- Holds a fingertip up against a rigid saddle. The wearer tightens it with one hand.
- Datum: midpoint between the saddle's two strap bars. They are 1.7 mm thick and 14.6 mm apart, in slots 7 mm long with 1.15 mm free round each bar.
- The saddle's hollow touches the top of the finger level with the bars, within 0.1 mm.
- Fingers are 11 to 15 mm thick.
- No more than 2 mm may lie under the finger, which taps on a table.
- Pull: 10 N, shared by both sides.
- Bare skin inside, daily use.
- 40 needed each year.

Under the finger there is room for two layers of thin tape and no buckle. Touch tape, 0.8 mm thick, grips its own outer face, and even doubled it is 1.65 mm. Its 6 mm width passes the 7 mm slots. It is hot-cut so the ends don't fray.

One end is folded round its bar and sewn over 2.5 mm. The tape runs under the finger, round the other bar, and back over itself. There outer face meets outer face, so that face needs hooks and loops mixed, and the side on the skin must be plain. Tape with hooks on one side and loops on the other won't hold. As worn on a finger 14.5 mm thick it is about 67 mm long. The free end laps some 11 mm, up one side of the finger, so only a single layer lies at the bottom.

A 10 N pull puts 5 N on each bar. The fold halves that in the lap, so 2.5 N over 68 mm² is 0.04 N/mm², to be tested with the chosen tape. Shallow ribs, about 1 mm apart, run across the outer face.

The part in FreeCAD (millimetres):

```python
"""Finger strap, as worn: x across the finger, y up toward the saddle, z along the finger. The origin lies 3.1 mm above the midpoint between the bars."""

import math
import FreeCAD as App
import Part
from FreeCAD import Vector

SADDLE_T = 3
SADDLE_BAR = (7.3, -3.1)
SADDLE_BAR_R = 0.9
FINGER_BAND = (6, 0.8)
FINGER_LOOP = (14.5, 7.5)
FINGER_TAIL, FINGER_LAP = 2.5, (60, 1)  # the sewn end; the free end's lap: degrees round the finger, then the length of its straight tip
RIB_PITCH, RIB_DEPTH = 0.9, 0.1
SEAM_GAP, TAIL_ANGLE = 0.05, 45


def step(point, length, angle):
    return point[0] + length * math.cos(math.radians(angle)), point[1] + length * math.sin(math.radians(angle))


def tangent(a, b):
    """Heading and length of the straight from one round (x, y, radius) to the next; a negative radius is passed clockwise."""
    dx, dy, dr = (q - p for p, q in zip(a, b))
    length = math.sqrt(dx * dx + dy * dy - dr * dr)
    return math.degrees(math.atan2(dy, dx) - math.atan2(dr, length)), length


def band_path(rounds, thick, tails, lap=None):
    """A strap's middle line about its rounds: start, heading, and runs of (straight, radius, angle). An end with a tail goes round its bar and is sewn back.
    With a lap, (degrees, length), the last end is free: it follows the last round back, and hooks on the tape there."""
    straights = [tangent(a, b) for a, b in zip(rounds, rounds[1:])]
    runs = [(length, r[2], (after - heading) % 360) for (heading, length), (after, _), r in zip(straights, straights[1:], rounds[1:])]
    runs.append((straights[-1][1], 0, 0))
    heading = straights[0][0]
    start = step(rounds[0], rounds[0][2], heading - 90)
    sin, cos = math.sin(math.radians(TAIL_ANGLE)), math.cos(math.radians(TAIL_ANGLE))
    slant = lambda r: (2 * r * cos - thick - SEAM_GAP) / sin
    eye = lambda r: 2 * r * sin + slant(r) * cos
    if tails[0]:
        r, hand = abs(rounds[0][2]), math.copysign(1, rounds[0][2])
        runs = [(tails[0], r, -hand * TAIL_ANGLE), (slant(r), r, hand * (180 + TAIL_ANGLE)), *runs]
        start, heading = step(step(start, tails[0] + eye(r), heading), hand * (thick + SEAM_GAP), heading + 90), heading + 180
    if tails[1] or lap:
        r, hand, last = abs(rounds[-1][2]), math.copysign(1, rounds[-1][2]), runs[-1][0]
        end = [(last - eye(r), rounds[-2][2] + thick + SEAM_GAP, -(lap[0] or runs[-2][2])), (lap[1], 0, 0)] if lap else [(tails[1], 0, 0)]
        runs[-1:] = [(last, r, hand * (180 + TAIL_ANGLE)), (slant(r), r, -hand * TAIL_ANGLE), *end]
    return start, heading, runs


def band(path, size, grooves=()):
    (start, heading, runs), (width, thick) = path, size

    def point(p):
        return Vector(p[0], p[1], -width / 2)

    edges, ends = [], []
    for side in (thick / 2, -thick / 2):
        at, way = step(start, side, heading + 90), heading
        ends.append(at)
        for length, radius, angle in runs:
            corner = step(at, length, way)
            edges.append(Part.LineSegment(point(at), point(corner)).toShape())
            at = corner
            if angle:
                left = math.copysign(1, angle)
                r = radius - left * side
                centre = step(at, r, way + left * 90)
                middle = step(centre, r, way + angle / 2 - left * 90)
                way += angle
                after = step(centre, r, way - left * 90)
                edges.append(Part.Arc(point(at), point(middle), point(after)).toShape())
                at = after
        ends.append(at)
    edges.append(Part.LineSegment(point(ends[0]), point(ends[2])).toShape())
    edges.append(Part.LineSegment(point(ends[1]), point(ends[3])).toShape())
    outline = Part.Wire(Part.sortEdges(edges)[0])
    strap = Part.Face(outline).extrude(Vector(0, 0, width))
    if grooves:
        strap = strap.cut([Part.makeCylinder(2 * RIB_DEPTH, 2 * width, Vector(x, y, -width)) for x, y in grooves])
    return strap.removeSplitter()


def finger_path(loop):
    (y, z), (depth, radius), half = SADDLE_BAR, loop, FINGER_BAND[1] / 2
    rounds = [(-y, z, -SADDLE_BAR_R - half), (0, radius - depth - SADDLE_T, radius + half), (y, z, -SADDLE_BAR_R - half)]
    return band_path(rounds, FINGER_BAND[1], (FINGER_TAIL, 0), FINGER_LAP)


loop = FINGER_LOOP

path, (depth, radius), thick = finger_path(loop), loop, FINGER_BAND[1]
wrap, centre = path[2][2][2], (0, radius - depth - SADDLE_T)
lap_end, pitch = 270 + wrap / 2 - FINGER_LAP[0], math.degrees(RIB_PITCH / radius)
under = [step(centre, radius + thick + RIB_DEPTH, lap_end - (k + 2) * pitch) for k in range(int((wrap - FINGER_LAP[0]) / pitch) - 4)]
over = [step(centre, radius + 2 * thick + SEAM_GAP + RIB_DEPTH, lap_end + (k + 0.5) * pitch) for k in range(int(FINGER_LAP[0] / pitch))]

result = band(path, FINGER_BAND, under + over)
Part.show(result)
```
